Design the cap that holds a drone's motor mount on the end of its arm.
- The arm is a 16 mm aluminium tube with a 0.8 mm wall and motor leads inside. It must not be crushed.
- The mount cradles the tube from below over its last 24 mm and is 30 mm wide there. Its joint face lies 0.25 mm under the tube's axis.
- That face has four M2.5 threads, 12 mm to each side of the axis and 9 mm each way from mid-length.
- The rotor's upright axis is 30 mm beyond the tube's end. It lifts 14 N and gives up to 0.3 N m of torque. A pin already stops the mount turning on the tube.
- The spinning motor reaches 23 mm from its axis, and blades pass 32 mm above the tube's axis.
- Every gram at the arm's tip counts.
- 40 a year, for outdoor use.

Lift tips the mount about the tube's outer end, and the inner pair of screws keeps its inner end up: 14 × 30 / 21 = 20 N, or 10 N a screw. So the cap can be thin, and its job is to grip evenly along a thin tube.

It is milled from 6061-T6, with the arch profiled on end: a 16 mm half bore under a 10 mm outer radius, so the wall is 2 mm. It covers the full 24 mm of the joint and spreads the grip. Starting 0.25 mm above the axis, it leaves 0.5 mm to close.

The ears are 2.5 mm thick and blend into the arch with a 3.2 mm fillet. That fillet would tilt the screw heads, so each hole gets a 5 mm spot face. Over the middle 14 mm the crown is milled 0.8 mm lower, which saves weight and leaves a full-height rib at each end. The holes are 2.9 mm, drilled in a jig.

CAD program (build123d, mm):

```python
"""Mount cap. Stands on end: y is up on the aircraft, z along the arm."""

from build123d import *

M25_CLEAR = 2.9
LEAD_IN = 0.3
ARM_D = 16
CLAMP_GAP = 0.5
SADDLE_L, SADDLE_W, SADDLE_R, SADDLE_FILLET = 24, 30, 10, 3.2
CAP_EAR = 2.5
SADDLE_SCREWS = [(x, y) for x in (-9, 9) for y in (-12, 12)]
SPOTFACE_D = 5
WAIST_L = 14
WAIST_DEPTH = 0.8
FLOOR = (Align.CENTER, Align.CENTER, Align.MIN)


def saddle_profile(ear):
    """Half of the tube clamp at an arm's tip, open toward -y."""
    with BuildSketch() as profile:
        Circle(SADDLE_R)
        Rectangle(SADDLE_W, 2 * ear + CLAMP_GAP)
        fillet(profile.vertices().filter_by(lambda v: 1 < abs(v.X) < SADDLE_R and v.Y > 1), SADDLE_FILLET)
        Circle(ARM_D / 2, mode=Mode.SUBTRACT)
        with Locations((0, CLAMP_GAP / 2)):
            Rectangle(2 * SADDLE_W, SADDLE_W, align=(Align.CENTER, Align.MAX), mode=Mode.SUBTRACT)
        chamfer(profile.vertices().filter_by(lambda v: abs(v.X) < SADDLE_R and v.Y < 1), LEAD_IN)
    return profile.sketch


with BuildPart() as cap:
    extrude(saddle_profile(CAP_EAR), SADDLE_L, (0, 0, 1))
    with Locations((0, SADDLE_R, SADDLE_L / 2)):
        Box(SADDLE_W, 2 * WAIST_DEPTH, WAIST_L, mode=Mode.SUBTRACT)
    with Locations(*[Pos(y, CLAMP_GAP / 2 + CAP_EAR, SADDLE_L / 2 + x) * Rot(-90, 0, 0) for x, y in SADDLE_SCREWS]):
        Cylinder(SPOTFACE_D / 2, SADDLE_R, align=FLOOR, mode=Mode.SUBTRACT)
        Hole(M25_CLEAR / 2)

result = cap.part
```
